A cable clamp on a welding robot has two plastic jaws, drawn together by a single M5 screw tightened to 1 kN. This part takes the screw's pull at the far end and spreads it over the back of the second jaw, which is a flat of about 46 x 15 mm with the screw's hole near its middle. In two of three places the clamp sits inside a hollow casting: the screw comes in from outside, no spanner reaches its end, and there is 8 mm of room behind the jaw. The yearly need is 900, for use in dust and spatter.

No spanner gets in, so the plate has to be the nut. I tap M5 through its middle; 4 mm of steel gives five turns of thread.

The plate is 44 x 15 mm, which covers nearly all of the jaw's flat and stays within its edges. The jaw pushes back evenly, so each half carries 500 N at 11 mm from the middle, or 5.5 N m. Across the threaded hole 10 mm of width is left. At 4 mm thick that is 206 MPa, under the 235 MPa of mild steel. At 3 mm it would be 367 MPa and the plate would bow.

It is laser-cut with 2 mm corners. The hole is drilled and tapped in a jig, which gives a cleaner thread than a burnt hole. Tumbling takes off the burr before zinc plating.

CAD program (CadQuery, mm):

```python
"""Clamp plate."""

import cadquery as cq

JAW_WIDTH = 15
CLAMP_PLATE = 4
radius = 2
thickness = CLAMP_PLATE

result = (
    cq.Workplane("XY")
    .box(44, JAW_WIDTH, thickness, centered=(True, True, False))
    .edges("|Z")
    .fillet(radius)
    .cut(cq.Workplane("XY").circle(5 / 2).extrude(thickness))
)
```
